- Job: joins two beams and three rotor arms at one end of a spraying drone's frame. The same part, turned over, serves the other end, so it has the holes for both. 20,000 a year.
- Datum: the frame's centre; "out" is toward this end.
- Beams: 30 × 40 mm box tube, 150 mm to each side, falling 18° outward and ending 171 mm out. Each brings 72 N·m.
- Side arms: flange centres 167 mm sideways, 209 out, 67 down, swept 20° outward. End arm: 264 out, 33 down.
- Each flange: four M5 screws on a 46 mm square, and a 32 mm port in a 5 mm wall for a lead grommet.
- Lift: 132 N, at 706 mm from the side flanges and 424 mm from the end flange.
- Inner face, 185 mm out: four M4 screws at ±112 mm, 40 and 72 mm down.
- Leads of all three arms meet inside. A level 112 × 60 mm opening, 221 mm out, passes them at one end of the frame, and the flight computer's leads at the other.
- Cable clips: two M3 screws, ±76 mm, 229 out, 56 down.
- At one end only, a lid: four M3 screws square to the sloping rim, at ±60 mm, 190 out, and ±135 mm, 239 out. Also the battery's contacts: two M4 screws through the inner face, ±46 mm, 14 down.
- At the other end only, the flight computer's case: four M3 screws into the floor's underside, ±64 mm, 205 and 237 out. Also two satellite antennas: M10 stems through the floor, ±140 mm, 213 out.
- Outdoors, with crop chemicals.

The side flanges each bring 132 N × 0.706 m = 93 N·m, and the leads need a room between them. An open tray does both: deep walls carry the bending, and the top stays open for wiring.

At 20,000 a year I die-cast it in A380, with a slide for each flat face. The tray is 70 mm deep in the middle and 60 at its ends, with a 3 mm floor. Walls are drafted by about 1°. Behind the flange screws, posts inside the wall give the M5 threads their depth, and gussets tie the side arms' outer posts into the wall.

Each beam lies in a 30.4 mm seat between cheeks about 4 mm thick. Two 6 mm cross pins, 29 mm apart, turn 72 N·m into 2.5 kN a pin; one M5 bolt holds the beam down. Ports are cast small and bored to 32 mm, square to the flange, so that the grommets seat. Paint keeps the chemicals off.

The part in build123d (millimetres):

```python
"""Cross-member."""

from collections import namedtuple
from math import radians, tan
from build123d import *

BEAM_X = 150
BEAM_W = 30
BEAM_H = 40
BEAM_SLOPE = 18
BEAM_FACE = BEAM_X + BEAM_W / 2
BEAM_BOLT, BEAM_BOLT_OFFSET = 161, 7
BEAM_PINS, DOWEL_D = [(-150, -11.5), (-171, 9)], 6  # two spring pins across each end of a beam carry its 72 N m
SIDE_ROOT, SIDE_SWEEP = (188, -216, -67), 20
END_ROOT = (0, -286, -33)
MEMBER_PLAN = [(40, -266), (158, -240), (180.8, -177.5), (170.5, -177.5), (170.5, -129), (129.5, -129), (129.5, -183)]
MEMBER_ROOM = [(39, -260), (60, -258.3), (116, -246), (149, -236.8), (158, -224), (172, -185), (165.5, -177.5), (133, -177.5), (131, -187.5)]  # gussets tie the side arms' outer posts into the wall
MEMBER_RIM = [(45, -3), (150, -37), (200, -37)]
MEMBER_KEEL = [(70, -73), (120, -97), (200, -97)]
MEMBER_FLOOR, MEMBER_FACE, MEMBER_PORT, MEMBER_DRAFT = 3, 185, 32, 1.3
PORT_CORE, PORT_WALL = 28, 5
SEAT_MOUTH_AT = (0, -129.7, -32)  # the top of the open end of each beam's seat
MEMBER_WINDOW, MEMBER_WINDOW_Y = (112, 60), -221
HANGER_SCREWS = [(x, z) for x in (-112, 112) for z in (-40, -72)]
LID_SCREWS = [(-60, -190), (60, -190), (-135, -238.8), (135, -238.8)]
CLIP_POST = (76, -229, -56)
MAST_AT = (140, 213)
FLANGE_BACK = -22
FLANGE_SCREW = 23
CONTACT_SCREWS = [(-46, -14), (46, -14)]
CASE_SCREWS = [(x, y) for x in (-64, 64) for y in (-16, 16)]
SHUT_OFF = 3.5  # the lean of an edge along which the two halves of a tool shut on each other
X, Y, Z = Vector(1, 0, 0), Vector(0, 1, 0), Vector(0, 0, 1)
ON_BASE = (Align.CENTER, Align.CENTER, Align.MIN)
CUT, KEEP = Mode.SUBTRACT, Mode.INTERSECT
TURNED_OVER = Rot(180, 0, 0)


def mirrored(half):
    """The whole outline from its right half."""
    return [*half, *((-u, v) for u, v in reversed(half))]


def outline(points, radius=0, plane=Plane.XY, inset=0):
    with BuildSketch(plane) as sketch:
        Polygon(*points, align=None)
        if radius:
            fillet(sketch.vertices(), radius)
        if inset:
            offset(amount=-inset, kind=Kind.INTERSECTION)
    return sketch.sketch


def panel(at, length, width, radius, plane=Plane.XY):
    with BuildSketch(plane) as sketch, Locations(at):
        RectangleRounded(length, width, radius)
    return sketch.sketch


def level(z):
    return Plane.XY.offset(z)


def peg(at, way, length, diameter, draft=0, mode=Mode.ADD):
    """A round boss or pin that narrows by its draft along the way."""
    with Locations(Plane(Vector(at), z_dir=way)):
        if draft:
            Cone(diameter / 2, diameter / 2 - length * tan(radians(draft)), length, align=ON_BASE, mode=mode)
        else:
            Cylinder(diameter / 2, length, align=ON_BASE, mode=mode)


def bore(at, way, depth, diameter, draft=0):
    peg(at, way, depth, diameter, draft, CUT)


Drilling = namedtuple("Drilling", "at way depth diameter finish", defaults=[""])  # finish: tap or ream
PITCHES = {3: 0.5, 4: 0.7, 5: 0.8, 10: 1}


def block(xs, ys, zs, mode=Mode.ADD):
    with Locations([(sum(xs) / 2, sum(ys) / 2, sum(zs) / 2)]):
        Box(*(abs(b - a) for a, b in (xs, ys, zs)), mode=mode)


def right_through(sketch, mode=KEEP):
    extrude(sketch, 600, both=True, mode=mode)


def spot(place, *point):
    return (place * Pos(*point)).position


def heading(place, way):
    return spot(place, way) - place.position


ROOT_PLACES = {1: Pos(SIDE_ROOT) * Rot(0, 0, -SIDE_SWEEP),
               -1: Pos(-SIDE_ROOT[0], *SIDE_ROOT[1:]) * Rot(0, 0, 180 + SIDE_SWEEP) * TURNED_OVER,
               0: Pos(END_ROOT) * Rot(0, 0, -90) * Rot(-90, 0, 0)}
PORT_WAYS = {1: X, -1: -X, 0: -Y}
FLANGE_SCREWS = [(y, z) for y in (-FLANGE_SCREW, FLANGE_SCREW) for z in (-FLANGE_SCREW, FLANGE_SCREW)]
SLOPE = Rot(BEAM_SLOPE, 0, 0)
SEAT_MOUTH = Plane(SEAT_MOUTH_AT, x_dir=X, z_dir=Y.rotate(Axis.X, -SHUT_OFF))


def lid_seat(x, y):
    """On the sloping part of the cross-member's rim, z square to it."""
    (x0, z0), (x1, z1), _ = MEMBER_RIM
    fall = (z0 - z1) / (x1 - x0)
    return Plane((x, y, z0 - (abs(x) - x0) * fall), z_dir=(fall if x > 0 else -fall, 0, 1)).location


def member_band(floor=0, above=0):
    """Between the cross-member's keel and its rim, seen from behind."""
    return outline(mirrored([(x, z + floor) for x, z in MEMBER_KEEL] + [(x, z + above) for x, z in reversed(MEMBER_RIM)]), plane=Plane.XZ)


def member_room():
    posts = [(x, -190, 8) for x in (-112, 112)] + [(x - 1.2 * x / abs(x), y, 7.5) for x, y in LID_SCREWS]
    posts += [(*tuple(spot(ROOT_PLACES[side], FLANGE_BACK - 5.5, y, 0))[:2], 7) for side in (1, -1) for y in (-FLANGE_SCREW, FLANGE_SCREW)]
    posts += [(x, END_ROOT[1] - FLANGE_BACK + 5.5, 7.5) for x in (-FLANGE_SCREW, FLANGE_SCREW)]
    with BuildPart() as room:
        extrude(outline(mirrored(MEMBER_ROOM), 4), 100, dir=-Z, taper=MEMBER_DRAFT)
        right_through(member_band(MEMBER_FLOOR, 2))
        for x, y, top in posts:
            bore((x, y, 0), -Z, 100, top, -0.7)
        for side in (1, -1):
            bore((side * CLIP_POST[0], *CLIP_POST[1:]), -Z, 25, 6.5, -2)
        for x, y in CASE_SCREWS:
            bore((x, y + MEMBER_WINDOW_Y, -65), -Z, 10, 7, -3)
    return room.part


def member_port(side, diameter=PORT_CORE):
    """The way for an arm's leads as cast; it is bored square to the flange for its grommet"""
    with BuildPart() as port:
        peg(spot(ROOT_PLACES[side], FLANGE_BACK - 3, 0, 0) + PORT_WAYS[side] * 11, -PORT_WAYS[side], 22, diameter, 3)
    return port.part


def member_casting():
    """A gull-winged tray that carries three arms and the ends of both beams."""
    seat = -BEAM_H / 2
    under = [tuple(spot(SLOPE, 0, run, seat - 4))[1:] for run in (-120, -192.5)]
    with BuildPart() as member:
        extrude(outline(mirrored(MEMBER_PLAN), 4), 100, dir=-Z, taper=1)
        right_through(member_band())
        split(bisect_by=SEAT_MOUTH, keep=Keep.BOTTOM)
        right_through(outline([*under, (-176.5, -110), (-100, -110)], plane=Plane.YZ), CUT)
        add(member_room(), mode=CUT)
        block((-124, 124), (-MEMBER_FACE, -170), (-110, 10), CUT)
        for side in (1, -1):
            extrude(panel((side * BEAM_X, -152), BEAM_W + 0.4, 90, 2, Plane(SLOPE * Pos(0, 0, seat))), 70, dir=Z, taper=-1.5, mode=CUT)
            bore((side * MAST_AT[0], -MAST_AT[1], -93), -Z, 5, 10.6, 3)
        for side, place in ROOT_PLACES.items():
            with Locations(place * Pos(FLANGE_BACK + 10, 0, 0)):
                Box(20, 110, 110, mode=CUT)
            add(member_port(side), mode=CUT)
        extrude(panel((0, MEMBER_WINDOW_Y), *MEMBER_WINDOW, 8, level(-69)), 5, dir=-Z, taper=3, mode=CUT)
    return member.part


MEMBER_HOLES = [
    *(Drilling(spot(SLOPE, side * (BEAM_X + BEAM_BOLT_OFFSET), -BEAM_BOLT, -BEAM_H / 2 - 4), heading(SLOPE, Z), 5, 5.5) for side in (1, -1)),
    *(Drilling(spot(SLOPE, side * (BEAM_FACE + 5), *at), X * -side, BEAM_W + 11, DOWEL_D) for side in (1, -1) for at in BEAM_PINS),
    *(Drilling(spot(place, FLANGE_BACK, y, z), heading(place, -X), 12, 5, "tap") for place in ROOT_PLACES.values() for y, z in FLANGE_SCREWS),
    *(Drilling(spot(place, FLANGE_BACK, 0, 0), heading(place, -X), PORT_WALL + 1, MEMBER_PORT) for place in ROOT_PLACES.values()),
    *(Drilling((x, -MEMBER_FACE, z), -Y, 13, 4, "tap") for x, z in HANGER_SCREWS),
    *(Drilling((x, -MEMBER_FACE, z), -Y, 4, 4.5) for x, z in CONTACT_SCREWS),
    *(Drilling(lid_seat(x, y).position, heading(lid_seat(x, y), -Z), 7, 3, "tap") for x, y in LID_SCREWS),
    *(Drilling((side * CLIP_POST[0], *CLIP_POST[1:]), -Z, 7, 3, "tap") for side in (1, -1)),
    *(Drilling((x, y + MEMBER_WINDOW_Y, MEMBER_KEEL[0][1]), Z, 9.5, 3, "tap") for x, y in CASE_SCREWS)]
blank = member_casting()
holes = MEMBER_HOLES

with BuildPart() as piece:
    add(blank)
    for at, way, depth, diameter, finish in holes:
        bore(at, way, depth, diameter)
        if finish == "tap":
            bore(at, way, depth + 2.5 * PITCHES[diameter], diameter - PITCHES[diameter])

result = piece.part
```
